The index fingertip of a hand-opening glove is held in a cap made of two halves, and this is the half under the finger pad. The fingertip is 9.4 mm in radius, and its last joint is 25 mm behind the tip. The other half, 1 mm thick, covers the nail and is pulled back along the finger with up to 50 N. The two meet in a flat seam plane that crosses the finger's axis 15 mm from the tip and slopes down toward the tip at about 20 degrees; there the cap is 10.4 mm in half width. The wearer must still feel and grip things, and the joint must bend by 70 degrees. Sweat and washing are daily matters; 400 a year.

Feel and bending both ask for something thin and soft, and a close fit on the fingertip asks for stretch, so I use a 1 mm stretch knit. It is set to shape over a finger pad, because a flat piece would pucker under the fingertip, just where the wearer grips.

The shell is about 24 mm long and closes in a dome over the last 9 mm. Its edge lies wholly in the seam plane, so the two halves can be sewn in one run round the tip. The plane slopes down toward the tip, so the piece is deeper at its open end, about 14 mm against 9 mm where the dome begins.

The 50 N passes through the seam along both sides, about 48 mm in all, or 1 N for each millimetre. The open end crosses the last joint's crease: it lies 2.5 mm ahead of the joint at the seam, but 2 mm behind it under the finger. There the knit is on the inside of the bend, where stretch doesn't help, and the finger bends freely only because thin, soft knit folds into the crease.

The part in CadQuery (millimetres):

```python
"""Index palm piece, drawn upside down: the finger pad's side is up (+Z), and the seam plane is Z = 0.

X runs toward the fingertip, from where the seam plane crosses the finger's axis.
"""

import math
import cadquery as cq

CONE, APEX = 20, 132  # the cone on which the glove's back panel lies: half angle; how far its apex lies behind the panel's rear edge
WEBBING_T = 1
TRACK_X = 189.5
TRACK_SKEW = -5.5
SLIDER_MID = 1
SLIDER_PITCH = 9.3
SLIDER_SOLE = 0.9
KNUCKLE, HEADING, LIFT, REST = (177, 40, -25.5), 0.5, 7, 6
BONES = (41, 22, 25)
TIP_R = 9.4
KNIT_T, CAP_L, CAP_MID, DOME_L = 1, 23, 15, 9  # from the fingertip: the cap's mouth, where its seam crosses the finger's axis
TAIL_R, TAIL_ANGLE, TAIL_Z = 7.5, 9, 6.2
TAN = math.tan(math.radians(CONE))
TRACK_R = (TRACK_X + APEX) * TAN


def polar(r, angle):
    return r * math.cos(math.radians(angle)), r * math.sin(math.radians(angle))


def place(position, axis=(0, 0, 1), angle=0):
    return cq.Location(cq.Vector(*position), cq.Vector(*axis), angle)


def even(rows, count):
    """Rows at even steps, on curves that pass through the given ones without overshoot; a loft through them is fair."""
    steps = [math.hypot(b[0] - a[0], max(abs(v - u) for u, v in zip(a[1:], b[1:]))) for a, b in zip(rows, rows[1:])]
    rates = [[(v - u) / h for u, v in zip(a, b)] for a, b, h in zip(rows, rows[1:], steps)]
    slopes = [rates[0], *([2 * p * q / (p + q) if p * q > 0 else 0 for p, q in zip(a, b)] for a, b in zip(rates, rates[1:])), rates[-1]]
    out = []
    for i in range(count):
        s, k = i * sum(steps) / (count - 1), 0
        while k < len(steps) - 1 and s > steps[k]:
            s, k = s - steps[k], k + 1
        t, h = s / steps[k], steps[k]
        out.append([(1 + 2 * t) * (1 - t) ** 2 * a + t * (1 - t) ** 2 * h * p + t * t * (3 - 2 * t) * b + t * t * (t - 1) * h * q
                    for a, b, p, q in zip(rows[k], rows[k + 1], slopes[k], slopes[k + 1])])
    return out


def slider_place():
    track = place((TRACK_X, 0, 0), (0, 0, 1), TRACK_SKEW)
    angle = SLIDER_MID + SLIDER_PITCH * 1.5
    return (track * place((0, 0, -TRACK_R), (1, 0, 0), -angle)
            * place((0, 0, TRACK_R + WEBBING_T - SLIDER_SOLE + 0.1)))


def fingertip_place():
    """X along the last bone from the joint behind it, Z out of its back."""
    tip = place(KNUCKLE, (0, 0, 1), HEADING) * place((0, 0, 0), (0, 1, 0), -LIFT)
    for length in BONES[:-1]:
        tip = tip * place((length, 0, 0), (0, 1, 0), REST)
    return tip


def seam_slope():
    """The slope, in radians, of the seam plane from the tail's point to the fingertip."""
    point = slider_place() * place((*polar(TAIL_R, TAIL_ANGLE - TRACK_SKEW), TAIL_Z))
    cap = fingertip_place() * place((BONES[-1] - CAP_MID, 0, 0))
    x, _, z = (cap.inverse * point).toTuple()[0]
    return math.atan2(z, -x)


def sleeve_rows():
    """Half ellipses (x, half width, height) of the palm piece, up to the dome."""
    r, slope = TIP_R + KNIT_T, seam_slope()
    mouth, dome = CAP_MID - CAP_L, CAP_MID + KNIT_T - DOME_L
    return [(x, r, r / math.cos(slope) - math.tan(slope) * min(x, dome - 2)) for x in (mouth, (mouth + dome) / 2, dome)]


def sleeve_body(wall):
    """What lies wall inside a sleeve's outer face; an inner body runs on past the open end."""
    rows = [(x, w - wall, h - wall) for x, w, h in sleeve_rows()]
    x, w, h = rows[-1]
    dome = [(x + (DOME_L - wall) * (1 - f ** 2.3) ** (1 / 2.3), w * f, h * f) for f in (0.97, 0.87, 0.7, 0.47, 0.15)]
    sections = []
    for x, w, h in even([(rows[0][0] - wall, *rows[0][1:]), *rows[1:], *dome], 16):
        points = [cq.Vector(x, w * c, h * s) for c, s in (polar(1, 30 * k - 90) for k in range(12))]
        edge = cq.Edge.makeSpline(points, periodic=True, parameters=list(range(13)))
        sections.append(cq.Wire.assembleEdges([edge]))
    return cq.Workplane(obj=cq.Solid.makeLoft(sections))


upper_half = cq.Workplane("XY").box(80, 80, 40, centered=(True, True, False))

result = sleeve_body(0).cut(sleeve_body(KNIT_T)).intersect(upper_half)
```
